Behind the body of a flat wooden acrobat on a toy seesaw goes a second layer that gives her a far leg and a far arm stretched toward her partner. Take the middle of the platform's top as datum, with x toward the partner and z up: her foot shares a slot 7 mm long and 4.9 mm wide, centred at x 2.6, with the 3 mm body layer, and the beam's top edge lies right under the 3 mm platform. A peg 3.1 mm wide and 3 mm high at x 8.5, z 70 ties the layers together. The arm may reach as far as x 70; she rocks 14 degrees each way, gets brushed by sleeves, and 3,000 are wanted a year with no glue or metal.

The shared slot leaves just under 2 mm beside the body, so this layer is laser-cut from 2 mm plywood and the pair presses in tight.

Leg and arm are one piece, joined behind the body. The layer then has two fixings, the foot and the shoulder peg, and can't swing about either. The leg is set a little ahead of the near one, so both show from the front.

The foot's tab is 3 mm deep, the platform's own thickness, because the beam is directly below. It is 7.1 mm long and grips at both ends. The shoulder hole is 3 mm square and grips the peg.

The hand ends at about x 52. Its four fingers are cut as one shape with a separate thumb, since single fingers would break off. The weakest place is still the elbow, near x 30. It is about 3.7 mm wide and the wrist only 3 mm, but it lies 22 mm from the fingertips and the wrist 11 mm, so a push on them from front or back stresses the elbow about 1.6 times as much (22/3.7 against 11/3). A careless sleeve could snap it.

The part in build123d (millimetres):

```python
"""Girl back. Her far leg and far arm.

Drawn flat, as it is cut: y here is the brief's z, and the thickness runs along z, from the back face to the one against the body.
"""

from build123d import *

T = 3
THIN = 2
GRIP = 0.1  # a tab is this much longer than its slot
LEAD = 0.4  # lead-in on tabs
FIGURE_TAB_X = 2.6
FIGURE_TAB = 7
GIRL_BACK = (
    ((-1.5, 0), (0, 5), (2, 10), (4, 19), (8, 27.5)),
    ((1, 33.5), (-6, 39.5), (-7, 45.5), (-3, 52), (1.5, 59), (3.1, 67), (4.8, 72.5), (9.5, 74.5), (17, 72.7), (22, 71), (26.5, 68.8), (30.5, 67.7)),
    ((34, 67.5), (37, 66.5), (41.5, 65.3)),
    ((45, 65.6), (48, 65.7), (51, 64.9)), ((51.6, 64.1), (50.9, 63.4)), ((44.5, 63.6),), ((46.8, 62.8),), ((47, 62), (46.4, 61.5)),
    ((43.5, 61.7), (40.5, 62.5)),
    ((36, 62.4), (32.5, 63), (29, 64.3)),
    ((24.5, 64.3), (18.5, 65.3), (13, 65)),
    ((9.5, 58), (4.5, 52), (3, 48), (4.5, 44.5)),
    ((9, 40.5), (14, 36.5), (16.7, 32), (15.7, 27.5), (11.7, 18.5), (7.7, 10)),
    ((8.5, 7.5), (11.3, 5), (14.7, 3.3), (15.7, 0)))
GIRL_SHOULDER = (8.5, 70)
DOWN = 180


def tabs(places, length, way, height=T):
    """Tabs with a lead-in, standing out from those points of an edge."""
    half = (length + GRIP) / 2
    with Locations(*[Location(place, way) for place in places]):
        Polygon((-half, 0), (half, 0), (half, height - LEAD), (half - LEAD, height), (LEAD - half, height), (-half, height - LEAD), align=None)


def slots(places, width, height):
    with Locations(*places):
        Rectangle(width, height, mode=Mode.SUBTRACT)


def silhouette(strokes):
    """Smooth strokes that meet in corners; a straight sole closes an open outline."""
    with BuildLine(mode=Mode.PRIVATE) as rim:
        Spline(*strokes[0])
        for before, stroke in zip(strokes, strokes[1:]):
            (Spline if len(stroke) > 1 else Line)(before[-1], *stroke)
        if strokes[-1][-1] != strokes[0][0]:
            Line(strokes[-1][-1], strokes[0][0])
    make_face(rim.edges())


strokes = GIRL_BACK
shoulder = GIRL_SHOULDER
tab = T
thickness = THIN

with BuildPart() as cutout:
    with BuildSketch():
        silhouette(strokes)
        if tab:
            tabs([(FIGURE_TAB_X, 0)], FIGURE_TAB, DOWN, tab)
        slots([shoulder], T, T)
    extrude(amount=thickness)

result = cutout.part
```
